- Keeps a toothed belt from slipping off the lower end of a pulley in a robot's lift drive.
- Pulley: 30 teeth, HTD 5M, 46.6 mm over the teeth; its lower face is the datum. Six 4.5 mm holes on a 31 mm circle take M4 screws, which come from below, through this part, into the nut above.
- A 20 mm shaft slides and turns in the middle.
- 4.5 mm below the datum another pulley turns at a different speed.
- At assembly, pulley and flange are lowered together through the belt loop. The motor can move 7.5 mm closer to slacken the belt. A 48 mm circle needs 4.5 mm of that, and each further millimetre of radius about 1.7 mm.
- Side force from the belt is small; speed up to 3,300 rpm.
- 800 a year.

The flange has to stand above the teeth, yet be small enough for the slack belt to pass over it. At 50 mm across it rises 1.7 mm above the tooth tips and uses 6.2 of the 7.5 mm of slack. At 52 mm it would need about 7.9 mm, and the belt would not pass.

Its thickness is settled by the screws and by the pulley below. The heads must be flush, and an M4 countersink 9 mm wide is 2.25 mm deep. Stock sheet of 3.04 mm takes it with 0.8 mm of straight hole left, and keeps 1.5 mm from the other pulley.

So the part is a flat disc, laser cut from 5052 sheet, with a 22 mm hole for the shaft and six countersunk holes. It needs no centring edge, as the countersunk heads centre it well enough for a belt guide.

The part in CadQuery (millimetres):

```python
"""Belt flange. z = 0 is its underside, where the screws' heads lie; its top, at z = 3.04, bears on the pulley's lower face, the datum."""

from math import cos, radians, sin
import cadquery as cq

CLEAR = {3: 3.4, 4: 4.5, 5: 5.5, 6: 6.6, 8: 9}  # ISO 273 clearance holes
SINK_M4 = 9


def polar(r, angle, x=0, y=0):
    return (x + r * cos(radians(angle)), y + r * sin(radians(angle)))


def ring(r, count, first=0, x=0):
    """Places on a bolt circle."""
    return [polar(r, first + 360 * k / count, x) for k in range(count)]


SCREW_PULLEY_BOLTS = ring(15.5, 6)
PULLEY_BORE = 22
BELT_FLANGE_D, BELT_FLANGE_T = 50, 3.04  # a disc of stock sheet under the screw pulley

flange = (
    cq.Workplane("XY")
    .circle(BELT_FLANGE_D / 2)
    .circle(PULLEY_BORE / 2)
    .extrude(BELT_FLANGE_T)
    .faces("<Z")
    .workplane(origin=(0, 0, 0))
    .pushPoints(SCREW_PULLEY_BOLTS)
    .cskHole(CLEAR[4], SINK_M4, 90)
)

result = flange
```
